A piston in a 19.05 mm bore filled with glycol brake fluid is pushed back by a slender coil spring, 17.8 mm outside and 14.8 mm inside, which works between 60.9 and 30.9 mm long with 23 to 51 N. This part passes that force to the piston and keeps the spring straight. It fits on the piston's 10 mm post, which stands 32.9 mm proud of a shoulder 11.4 mm across and touches the bore's end at full stroke; behind the shoulder a rubber cup on an 11.9 mm hub must be kept from sliding off forward. The range is -40 to 100 °C, with peaks of 120 °C, and 50,000 are needed yearly.

Two jobs meet here: a collar for the spring's end and the rubber cup, and a sleeve inside the coils. One injection moulding in glass-filled nylon does both.

The collar is 17.5 mm across and 2 mm thick. It clears the bore, covers the hub and gives the last coil a flat face. The 10.2 mm hole slips over the post, so the spring presses the collar against the shoulder. On that narrow ring 51 N gives about 2.5 MPa.

The sleeve is 14.4 mm across, leaving 0.2 mm all round inside the spring, and 20 mm long. With the collar it takes 22 mm of the post's 32.9 mm, so the post still reaches the bore's end first. Wall thickness is about 2 mm, like the collar's, thinning with 0.6° of draft inside and out. A chamfered tip leads the spring on.

The part in OpenSCAD (millimetres):

```openscad
// Spring seat. The spring holds it against the post's shoulder; its collar keeps the cup on, and its sleeve keeps the spring off the bore.

$fn = 96;

EDGE = 0.5;
POST_D = 10;

// spring seat
COLLAR_D = 17.5;
COLLAR_L = 2;
GUIDE_D = 14.4;
GUIDE_L = 20;
GUIDE_PLAY = 0.2;

CORE_DRAFT = 0.6;

function slope(angle) = tan(angle);

bore = (POST_D + GUIDE_PLAY) / 2;
guide = GUIDE_D / 2;
tip = COLLAR_L + GUIDE_L;
taper = GUIDE_L * slope(CORE_DRAFT);

module profile() {
    polygon([
        [bore, 0],
        [COLLAR_D / 2, 0],
        [COLLAR_D / 2, COLLAR_L],
        [guide, COLLAR_L],
        [guide - taper, tip - 1.5],
        [guide - taper - EDGE, tip],
        [bore + taper, tip],
    ]);
}

rotate_extrude()
    // the root of the sleeve
    offset(r = -0.3) offset(delta = 0.3)
        profile();
```
